When a pin is pulled on our pipe press, its cylinder must not drop. Design the upright that catches the barrel near its rod end.

It stands on a foot plate, 95 mm across the machine and 70 mm along it; the middle of the foot's top face is datum. Two M10 screw heads sit on the foot, 18 mm forward of datum. The barrel is 90 mm across and runs lengthwise, with its axis 105 mm outboard and 270 mm up. A hose fitting hangs under it 50 mm forward of datum.

A clamp ring slides past inboard. It fills everything above 135 mm, up to 15 mm outboard of datum.

In work the barrel must not touch the rest. The cylinder is fitted and removed from the outer side. With the rod drawn in, the rod's pivot is 160 mm behind datum and the barrel's own pin 775 mm forward. The cylinder weighs 0.32 kN, centred about 480 mm forward of the rod's pivot. Allow 1.1 kN. Outdoor use; 60 a year.

The sliding ring dictates the outline. The upright starts 85 mm wide on the foot and leans outward at once. At 115 mm up, still 20 mm below the ring, its inner edge is already 40 mm outboard, so it rises past the ring with 25 mm to spare. From there it is 90 mm wide and straight.

The top has a cradle of 47 mm radius about the barrel's axis. That leaves 2 mm all round in work, and at the rest a freed barrel drops only that far. With the barrel's own pin out, its far end sinks about 13 mm, as the rest is so near the rod's pivot. The inner lip is 17 mm high. The outer one is only 7 mm, so a barrel lying in the cradle comes out sideways after a lift of just over 7 mm.

The load is highest with the barrel's own pin out: the cylinder then tips over the rest, 145 mm from the rod's pivot, and 0.32 kN × 480 / 145 makes 1.06 kN. One 10 mm plate of S355 is ample: 1.1 kN acting 105 mm out puts about 11 MPa in the foot. It is laser-cut, welded to the foot behind the screw heads, and painted.

CAD program (CadQuery, mm):

```python
"""Rest. Stands clear of the barrel, and catches it while a pin is out.

Drawn lying flat: x runs outboard and y up from the datum, and z through the plate.
On the foot, the plate stands 10 to 20 mm behind the datum.
"""

import cadquery as cq

PLATE = 10
HEAVY = 20
RAIL_X, RAIL_TOP = 965, 790
AXIS_Z = 1040
SHAFT = (860, 50)  # out from the pipe axis, and over it
CYL_X = 1070
CYL_D = 90
REST_X = (1005, 1095)
REST_KNEE = 935
REST_FOOT, REST_GAP = (95, 70), 2

REST_UP = RAIL_TOP + HEAVY + PLATE

left, right = RAIL_X - REST_FOOT[0] / 2 + 5, RAIL_X + REST_FOOT[0] / 2 - 5
top = AXIS_Z + SHAFT[1] - CYL_D / 3
rest = (
    cq.Workplane("XY", origin=(-RAIL_X, -REST_UP, 0))
    .polyline([(left, REST_UP), (right, REST_UP), (REST_X[1], REST_KNEE), (REST_X[1], top), (REST_X[0], top),
               (REST_X[0], REST_KNEE)])
    .close()
    .extrude(PLATE)
    .cut(
        cq.Workplane("XY", origin=(CYL_X - RAIL_X, AXIS_Z + SHAFT[1] - REST_UP, 0))
        .circle(CYL_D / 2 + REST_GAP)
        .extrude(PLATE)
    )
)

result = rest
```
